A catheter robot hangs on the side rail of an angiography table. This part lies on the table top and keeps the robot from tipping when its arms reach over the patient. Positions are from the robot's column axis, measured in over the table; the table's edge is at 45 mm.

- The robot's base plate rests on its top face, 15 mm above the table, and is held by two M8 screws from above, on the centreline at 62 and 90 mm.
- Two levelling glides carry it at 392 mm, 150 mm either side of the centreline. Each has an M8 x 12 stud and a 3 mm high foot.
- Up to 400 N may rest on a single glide.
- Room: 400 mm in from the table's edge, and 450 mm along it.
- It is wiped with disinfectant, and drapes lie over it.
- 40 a year.

The glides take 3 of the 15 mm, so I use 12 mm plate. That also gives their M8 studs a full 12 mm of thread, with no nuts standing up under the drapes.

The outline is a trapezoid, 84 mm wide at the column and 380 mm at the far end before its corners are rounded, because the load runs from two wide-set glides to two screws on the centreline. A window leaves bars about 42 mm wide and saves roughly 1.2 kg. If one bar alone carries 400 N, the moment at the window's narrow end is 400 x 275 = 110 N m. Over 41 x 12² / 6 = 984 mm³ that is 112 MPa, and 5052-H32 yields at about 190.

The part is flat, so a laser cuts outline and window in one go, which leaves four M8 holes to tap and the edges to round. The outer corners have radii of 25 and 10 mm, so that they don't catch drapes. The edges of the top and bottom faces are rounded to 1 mm, round the window too, because as the laser leaves them they can tear a drape or a glove.

CAD program (FreeCAD, mm):

```python
"""Foot frame."""

import FreeCAD as App
import Part
from FreeCAD import Vector
from math import sin, tan

FOOT_T, FOOT_Y, FOOT_HALF, FOOT_BAR = 12, (-415, -50), (190, 42), 42
FOOT_EDGE = 1  # radius that spares drapes and gloves
GLIDES = [(-150, -392), (150, -392)]
BRACE_BOLTS = (-90, -62)
Z = Vector(0, 0, 1)


def sketch(corners):
    """A face through corners; a third number rounds that corner."""
    spots, legs = [Vector(x, y, 0) for x, y, r in corners], []
    for k, (x, y, r) in enumerate(corners):
        here = spots[k]
        back = (spots[k - 1] - here).normalize()
        on = (spots[(k + 1) % len(spots)] - here).normalize()
        half = back.getAngle(on) / 2
        middle = here + (back + on).normalize() * (r / sin(half) - r)
        legs.append((here + back * (r / tan(half)), middle, here + on * (r / tan(half))))
    edges = []
    for (start, middle, end), following in zip(legs, legs[1:] + legs[:1]):
        edges.append(Part.Arc(start, middle, end).toShape())
        edges.append(Part.LineSegment(end, following[0]).toShape())
    return Part.Face(Part.Wire(edges))


def mirrored(half):
    """An outline from its half on the positive side of u = 0."""
    return [*half, *[(-c[0], *c[1:]) for c in reversed(half)]]


FOOT_OUTLINE = mirrored([(FOOT_HALF[0], FOOT_Y[0], 25), (FOOT_HALF[1], FOOT_Y[1], 10)])
FOOT_WINDOW = mirrored([(FOOT_HALF[0] - 1.5 * FOOT_BAR, FOOT_Y[0] + FOOT_BAR, 15), (32, FOOT_Y[1] - 2 * FOOT_BAR, 15)])

part = sketch(FOOT_OUTLINE).extrude(Z * FOOT_T)
part = part.cut(sketch(FOOT_WINDOW).extrude(Z * FOOT_T))

rims = [e for e in part.Edges if min(abs(e.CenterOfMass.z), abs(e.CenterOfMass.z - FOOT_T)) < 0.01]
part = part.makeFillet(FOOT_EDGE, rims)  # outline and window, above and below

# M8 tapped holes, through
for x, y in [(0, y) for y in BRACE_BOLTS] + GLIDES:
    part = part.cut(Part.makeCylinder(8 / 2, FOOT_T, Vector(x, y, FOOT_T), -Z))

result = part
Part.show(result)
```
